Inside a server power supply this part keeps mains-voltage parts away from the earthed steel base, even if a stray lead end lies between them. With x from the case's left side, y from its front and z from its underside, in mm, the left wall's inner face is at x 0.8, the floor's at z 0.8, with a 0.8 radius between them; board leads end at z 4, the heads of a live heat sink's two screws reach down to z 2.6, the sink itself reaches x 3 and stands up to z 37.6, and a cover lip starts at z 31.2, with the cover's own film inside it from z 26 up. Through it rise standoffs of 4.2 at x, y (6, 35.5) and (61.8, 34.5), spacers of 5 at (8, 131) and (60, 112), a low-voltage heat pad of 34×8×4 and 3 W/mK at (21.5, 152.5), and a cover cleat 6 wide at y 70 from x 60.5 outward; 200,000 a year, in warm air.

One folded sheet covers floor and left wall, so there is no seam at the corner under the heat sink. It is flame-retardant polycarbonate, 0.4 mm thick, cut flat on a steel-rule die and then folded. Adhesive under its floor holds it.

The fold has a 0.8 mm outer radius to lie in the base's corner. The wall side ends at z 30.8, just under the cover's lip; the cover's film overlaps it by 4.8 mm and shields the heat sink from there up. From front to back it runs from y 30 to 174.

Holes clear the standoffs by 0.2 mm and the spacers by 0.3 mm all round, and a notch lets the cleat down. The heat pad has a 35 × 9 mm window of its own. Film there would add 0.4 / 0.2 = 2.0 to the pad's 4 / 3 = 1.3 mm per W/mK, more than doubling the resistance, and the low-voltage side does not need it.

The model, in FreeCAD:

```python
"""Insulator. A folded film that lines the floor and the left wall"""

import math

import FreeCAD as App
import Part
from FreeCAD import Vector

WIDTH = 68
SHEET = 0.8
KERB = 8
LIP_Z = 31.2
CLEAT_X, CLEAT_W, CLEATS = 60.5, 6, [(63, 25.5), (63, 70)]  # the cover's right wall turns in over the floor and is screwed to it
FILM = 0.4
FILM_Y = (30, 174)
BOARD_X = (2, 65.5)
PASS_X, PASS_Y = CLEAT_X - 1, [CLEATS[1][1] + s * (CLEAT_W / 2 + 0.6) for s in (-1, 1)]  # a cleat of the cover comes down here
POSTS, POST_D = [(6, 35.5), (61.8, 34.5), (6, 179), (59.5, 179)], 4.2
SPACERS, SPACER_D = [(8, 131), (60, 112)], 5  # soldered under the board beside its heaviest parts, and screwed to the floor
GAP_PAD_AT, GAP_PAD = (21.5, 152.5), (34, 8, 4)  # soft, 3 W/mK; squeezed between the output rectifiers and the floor


def block(x, y, z):
    return Part.makeBox(x[1] - x[0], y[1] - y[0], z[1] - z[0], Vector(x[0], y[0], z[0]))


def point(x, z):
    return Vector(x, FILM_Y[0], z)


inside = SHEET + FILM
bend = inside + FILM  # centre of the bend, whose inner radius is FILM
outer_mid = bend - (bend - SHEET) * math.sqrt(0.5)
inner_mid = bend - FILM * math.sqrt(0.5)
profile = Part.Wire([
    Part.LineSegment(point(SHEET, LIP_Z - 0.4), point(SHEET, bend)).toShape(),
    Part.Arc(point(SHEET, bend), point(outer_mid, outer_mid), point(bend, SHEET)).toShape(),
    Part.LineSegment(point(bend, SHEET), point(BOARD_X[1], SHEET)).toShape(),
    Part.LineSegment(point(BOARD_X[1], SHEET), point(BOARD_X[1], inside)).toShape(),
    Part.LineSegment(point(BOARD_X[1], inside), point(bend, inside)).toShape(),
    Part.Arc(point(bend, inside), point(inner_mid, inner_mid), point(inside, bend)).toShape(),
    Part.LineSegment(point(inside, bend), point(inside, LIP_Z - 0.4)).toShape(),
    Part.LineSegment(point(inside, LIP_Z - 0.4), point(SHEET, LIP_Z - 0.4)).toShape(),
])
film = Part.Face(profile).extrude(Vector(0, FILM_Y[1] - FILM_Y[0], 0))
film = film.cut(block((PASS_X, WIDTH), PASS_Y, (0, KERB)))

post_holes = [Part.makeCylinder(POST_D / 2 + 0.2, FILM, Vector(x, y, SHEET)) for x, y in POSTS[:2]]
spacer_holes = [Part.makeCylinder(SPACER_D / 2 + 0.3, FILM, Vector(x, y, SHEET)) for x, y in SPACERS]
pad_x, pad_y = [(c - (d + 1) / 2, c + (d + 1) / 2) for c, d in zip(GAP_PAD_AT, GAP_PAD)]
pad_window = block(pad_x, pad_y, (SHEET, inside))
upright = [
    e for e in pad_window.Edges
    if abs(e.Vertexes[0].Z - e.Vertexes[1].Z) > FILM / 2
]
pad_window = pad_window.makeFillet(1, upright)

result = film
for opening in post_holes + spacer_holes + [pad_window]:
    result = result.cut(opening)
Part.show(result)
```
